The belt drive of a film granulator needs an upright wall round three sides to keep hands out. x runs along the screw from the end wall, y rearward from the screw's axis, z up from the floor.

- Above: a 24 mm round bar, axis z 733. Its outer side runs from x -49, y -580 round x -495 to x -255, y 1,025, with corners of 47 mm radius.
- Below: the belt room's floor, z 150.
- End wall's corner, x -20, y -540: gap under 5 mm.
- Vented 14 kg panel outside x -495: M8 screws at y -450/780, z 380/660; air slots at y -85 to 550, z 632-692, and y 120-535, z 370-410; 90 mm access hole at y 0, z 510, closed by a 135 mm cover on three M5 screws, which keeps hands from the belt.
- Strip outside y -580: M5 screws at x -258/-58, z 176/716. It hides oil glass and drain at x -187, z 450 and 298.

120 a year.

Only the 14 kg panel, the light strip and knocks load this wall, so it is one strip of 2 mm DC01, laser-cut, 578 mm high and about 2.3 m long when flat. Two corners are rolled to 47 mm outside, to follow the bar. The top edge stops at z 726.4, where its inner corner just touches the bar, so the outer faces run flush. At the front a last fold turns in to within 4 mm of the end wall.

The two air windows reach 5 mm past the panel's slots at each end, so that the skin does not throttle them. The hole on the screw's axis is 135 mm, wider than the panel's 90. A 154 x 410 mm window in the front bares the oil glass and the drain.

The strip's screws get 6.4 mm holes for clinch nuts, because 2 mm of sheet would hold only two and a half M5 threads.

CAD program (build123d, mm):

```python
"""Hood skin."""

import math
from build123d import *

X, Y, Z = Vector(1, 0, 0), Vector(0, 1, 0), Vector(0, 0, 1)
CUT = Mode.SUBTRACT
CLEAR = {4: 4.5, 5: 5.5, 6: 6.6, 8: 9, 10: 11, 12: 13.5, 16: 17.5, 20: 22}
SHEET = 2


def both(half, centre=0):
    return (centre - half, centre + half)


def grid(us, vs):
    return [(u, v) for u in us for v in vs]


AXIS_Z = 510
DRIVE_Y = (-540, 980)
END_WALL_X = (-20, 0)
HOOD_X, HOOD_Y, HOOD_Z, HOOD_R = -495, (-580, 1025), (148, 745), 47
HOOD_FRONT_END = -45
HOOD_REAR_END = -255
RIM = 24
PANEL_SPACERS = grid((-450, 780), (380, 660))
SHAFT_COVER = 135
STRIP_X, STRIP_SCREWS = (-275, HOOD_FRONT_END), grid((-258, -58), (176, 716))


def outline(points):
    """A face through (u, v) or (u, v, corner radius)."""
    corners = []
    for k, point in enumerate(points):
        here, before, after = (Vector(*p[:2]) for p in (point, points[k - 1], points[(k + 1) % len(points)]))
        if len(point) < 3 or not point[2]:
            corners.append((here, None, here))
            continue
        a, b = (before - here).normalized(), (after - here).normalized()
        half = math.acos(a.dot(b)) / 2
        reach = point[2] / math.tan(half)
        corners.append((here + a * reach, here + (a + b).normalized() * (point[2] / math.sin(half) - point[2]), here + b * reach))
    edges = []
    for (start, crown, end), following in zip(corners, corners[1:] + corners[:1]):
        if crown is not None:
            edges.append(Edge.make_three_point_arc(start, crown, end))
        if (following[0] - end).length > 1e-6:
            edges.append(Edge.make_line(end, following[0]))
    return Face(Wire(edges))


def rect(us, vs, r=0):
    return outline([(us[0], vs[0], r), (us[1], vs[0], r), (us[1], vs[1], r), (us[0], vs[1], r)])


def disc(d, at=(0, 0)):
    return Face(Wire.make_circle(d / 2, Plane(origin=(*at, 0))))


def folded(points, t, r=None):
    """The section of a folded sheet: the points follow one face, the metal lies to their left; r, or a point's third number, is the inside radius."""
    spots = [Vector(*p[:2]) for p in points]
    ways = [(b - a).normalized() for a, b in zip(spots, spots[1:])]
    face, back = [], []
    for k, spot in enumerate(spots):
        come, go = ways[max(k - 1, 0)], ways[min(k, len(ways) - 1)]
        shifted = spot + Z.cross(come + go) * (t / (1 + come.dot(go)))
        inside = points[k][2] if len(points[k]) > 2 else r or t
        radii = (0, 0) if k in (0, len(ways)) else (inside + t, inside) if come.cross(go).Z > 0 else (inside, inside + t)
        face.append((spot.X, spot.Y, radii[0]))
        back.append((shifted.X, shifted.Y, radii[1]))
    return outline(face + back[::-1])


def prism(axis, sketches, span, mode=Mode.ADD):
    """Extrudes along an axis. Sketches lie in (y, z) for "X", (x, z) for "Y" and (x, y) for "Z"; a Plane serves as an axis too."""
    plane, way = (axis, axis.z_dir) if isinstance(axis, Plane) else {"X": (Plane.YZ, X), "Y": (Plane.XZ, Y), "Z": (Plane.XY, Z)}[axis]
    place = Location(way * span[0]) * plane.location
    sketches = sketches if isinstance(sketches, list) else [sketches]
    extrude([sketch.moved(place) for sketch in sketches], amount=span[1] - span[0], dir=way, mode=mode)


def boss(axis, d, span, spots=((0, 0),), mode=Mode.ADD):
    prism(axis, [disc(d, spot) for spot in spots], span, mode)


def drill(axis, d, span, spots=((0, 0),)):
    boss(axis, d, span, spots, CUT)


CLINCH_HOLE = {4: 5.4, 5: 6.4, 6: 8.75}

front, rear = HOOD_Y
plan = [(HOOD_REAR_END, rear), (HOOD_X, rear, HOOD_R - SHEET), (HOOD_X, front, HOOD_R - SHEET), (HOOD_FRONT_END, front), (END_WALL_X[0] - 2, DRIVE_Y[0] - 3)]
left, face = both(4, HOOD_X), both(4, front)
with BuildPart() as part:
    prism("Z", folded(plan, SHEET), (HOOD_Z[0], HOOD_Z[1] - RIM / 2 - math.sqrt(SHEET * (RIM - SHEET))))
    prism("X", [disc(SHAFT_COVER, (0, AXIS_Z)), rect((-90, 555), (622, 700), 10), rect((115, 540), (360, 420), 10)], left, CUT)
    drill("X", CLEAR[8], left, PANEL_SPACERS)
    prism("Y", rect((STRIP_X[0] + 40, STRIP_X[1] - 36), (270, 680), 15), face, CUT)
    drill("Y", CLINCH_HOLE[5], face, STRIP_SCREWS)

result = part.part
```
